Close the back of a sealed camera barrel on an outdoor robot (IP55), 400 a year.

Datum is the barrel's centre, x across, y up, in mm. The outline has upright sides at x ±46 from y −21 to 12, a round top of radius 46 about y 12, and slanted lower sides down to a flat keel, 44 wide, at y −50. A gasket 0.8 thick when squeezed lies on the barrel's end. M3 threads, 8.5 deep, are in that end at (±35, −26) and (±36.5, 28).

Find room inside for a silica gel sachet, 46 × 60 × 6.

The barrel tilts about x through the datum, and its end is 120 from there. A fixed plate passes 144 from the axis, so nothing may swing further out than that. Apart from the gasket's pressure there is no load.

The cap must press evenly on a gasket, hold the sachet and stay inside the barrel's swing. It is milled from both sides in 6061, then tumbled and powder-coated. Its outline is symmetrical, so it fits either barrel.

It is 11 mm thick and 0.5 mm proud of the barrel all round. A pocket, 56 × 76 mm and 8 mm deep, takes the 6 mm sachet with room to breathe and leaves a 3 mm outer wall. The sachet is glued to the pocket's floor, or it would drop out when the barrel's back tilts up. The full thickness remains round the rim, over the gasket.

A 3 mm radius on the outer edge softens it and trims the swing: the lower corner passes 140.3 mm from the axis and the upper one 143.2 mm, both inside the limit.

The screw heads sit in counterbores 5.7 mm deep. That leaves 5.3 mm under each head, so an M3 × 12 screw engages 5.9 mm of thread.

The model, in CadQuery:

```python
"""Rear cap. x and y are the barrel's; z = 0 is the face on the gasket, 120.8 from the barrel's centre, and z points outward."""

import math
import cadquery as cq

SEAL_T = 1  # steel ring of a bonded seal
CLEAR = {2: 2.4, 3: 3.4, 4: 4.5, 5: 5.5, 6: 6.6}
COUNTERBORE = {2: (4.2, 2.2), 3: (6, 3.2), 5: (9.5, 5.2 + SEAL_T), 6: (11, 6.5)}
BARREL_R = 46
BARREL_KEEL = -50
BARREL_KEEL_W = 44
BARREL_CHINE = -21
BARREL_SEAM = 12
TROUGH_PORTS, LID_PORTS = [(-35, -26), (35, -26)], [(-36.5, 28), (36.5, 28)]
CAP_T = 8.5
REAR_CAP_T = 11
REAR_CAP_R, REAR_CAP_WALL = 3, 3

PORTS = TROUGH_PORTS + LID_PORTS
CAP_PROUD = 0.5

# Round top, upright sides and a chamfered keel.
turn = math.atan2(BARREL_CHINE - BARREL_KEEL, BARREL_R - BARREL_KEEL_W / 2)
r = BARREL_R + CAP_PROUD
keel = BARREL_KEEL_W / 2 + CAP_PROUD * math.tan(turn / 2)
chine = BARREL_CHINE - CAP_PROUD * math.tan(math.pi / 4 - turn / 2)

cap = (
    cq.Workplane("XY")
    .moveTo(r, BARREL_SEAM)
    .threePointArc((0, BARREL_SEAM + r), (-r, BARREL_SEAM))
    .lineTo(-r, chine)
    .lineTo(-keel, BARREL_KEEL - CAP_PROUD)
    .lineTo(keel, BARREL_KEEL - CAP_PROUD)
    .lineTo(r, chine)
    .close()
    .extrude(REAR_CAP_T)
    .edges("|Z")
    .filter(lambda e: e.Center().y < 0)
    .fillet(5 + CAP_PROUD)
    .faces(">Z")
    .edges()
    .fillet(REAR_CAP_R)
)

# room for the desiccant
room = (
    cq.Workplane("XY")
    .center(0, 4)
    .rect(56, 76)
    .extrude(REAR_CAP_T - REAR_CAP_WALL)
    .edges("|Z")
    .fillet(12)
)
cap = cap.cut(room)

cap = (
    cap.faces(">Z")
    .workplane(origin=(0, 0, REAR_CAP_T))
    .pushPoints(PORTS)
    .cboreHole(CLEAR[3], COUNTERBORE[3][0], COUNTERBORE[3][1] + REAR_CAP_T - CAP_T)
)

result = cap
```
